Two 30 x 55 x 13 mm ball bearings carry the pivot between the body halves of a rover, and this part holds their inner rings, 38 mm across, at their distance while a locknut clamps the stack with up to 10 kN. The bearings' facing sides are 47 mm apart in a 55 mm housing bore, a circlip 2 mm thick lies against each of those sides and reaches in to 44 mm diameter, and the 30 mm shaft is pushed through by hand only after the bearings have closed the housing, when nobody can reach in to line anything up. It turns with the shaft, in grease, and ten a year are wanted.

A plain tube would do the clamping, but it would drop to the bottom of the housing before the shaft arrives, and the shaft would butt against its end. So the tube centres itself.

It is turned from 6061-T6, 47.15 mm long, 35 mm outside and 30.2 mm inside. The 35 mm bears on the inner rings only and passes the circlips with over 4 mm to spare. Less the chamfers, each end face has about 135 mm², so 10 kN puts 74 MPa on it.

A length of just 47 mm would have nothing to spare. The circlips stop the outer rings at the same 47 mm, and 10 kN shortens the tube by another 0.03 mm. Turned a few tenths short, it would let the locknut draw the inner rings together until the balls carry the clamp, and these bearings are rated for only 8.3 kN at rest. So it is made 47.1 to 47.2 mm long, and the shortest still has 0.07 mm in hand under the clamp. A housing with its grooves too far apart would use that up, so its designer is asked to hold the land between the two circlip grooves to 42.9 to 43 mm; with two circlips of 2 mm that makes 47 mm at most. The few tenths of end play that this can leave do the pivot no harm.

Two thin collars, 54 mm across and 2.5 mm wide, ride in the 55 mm bore. They hold the tube within 0.5 mm of centre, and the chamfer in its bore leads the shaft in. Each collar starts 4 mm from its end, just under 2 mm behind the circlip. Once the shaft is through, the collars hang free and rub on nothing.

CAD program (build123d, mm):

```python
"""Pivot spacer."""

from build123d import *

PIVOT_BEARING = (30, 55, 13, 38)  # 6006-2RS
PIVOT_SPAN = 60
SPACER_D, SPACER_COLLAR = 35, (54, 4, 2.5)  # two collars centre the spacer until the shaft is in: diameter, from the end, width
SPACER_EXTRA = 0.15  # +-0.05; longer than the circlips hold the outer rings apart, so that the balls never carry the clamp


def outline(corners, plane=Plane.XZ):
    """A face through corners, which may be rounded or chamfered."""
    with BuildSketch(plane) as sketch:
        Polygon(*[c[:2] for c in corners], align=None)
        for u, v, size in (c for c in corners if len(c) == 3):
            corner = sketch.vertices().sort_by_distance((u, v, 0))[0]
            if size > 0:
                fillet(corner, size)
            else:
                chamfer(corner, -size)
    return sketch.sketch


def pivot_spacer_section():
    bore, outside, length = PIVOT_BEARING[0] / 2 + 0.1, SPACER_D / 2, PIVOT_SPAN - PIVOT_BEARING[2] + SPACER_EXTRA
    collar, near, far = SPACER_COLLAR[0] / 2, SPACER_COLLAR[1], sum(SPACER_COLLAR[1:])
    half = [(bore, 0, -0.8), (outside, 0, -0.3), (outside, near), (collar, near, -0.5), (collar, far), (outside, far)]
    return half + [(c[0], length - c[1], *c[2:]) for c in half[::-1]]


with BuildPart() as spacer:
    revolve(outline(pivot_spacer_section()), Axis.Z)

result = spacer.part
```
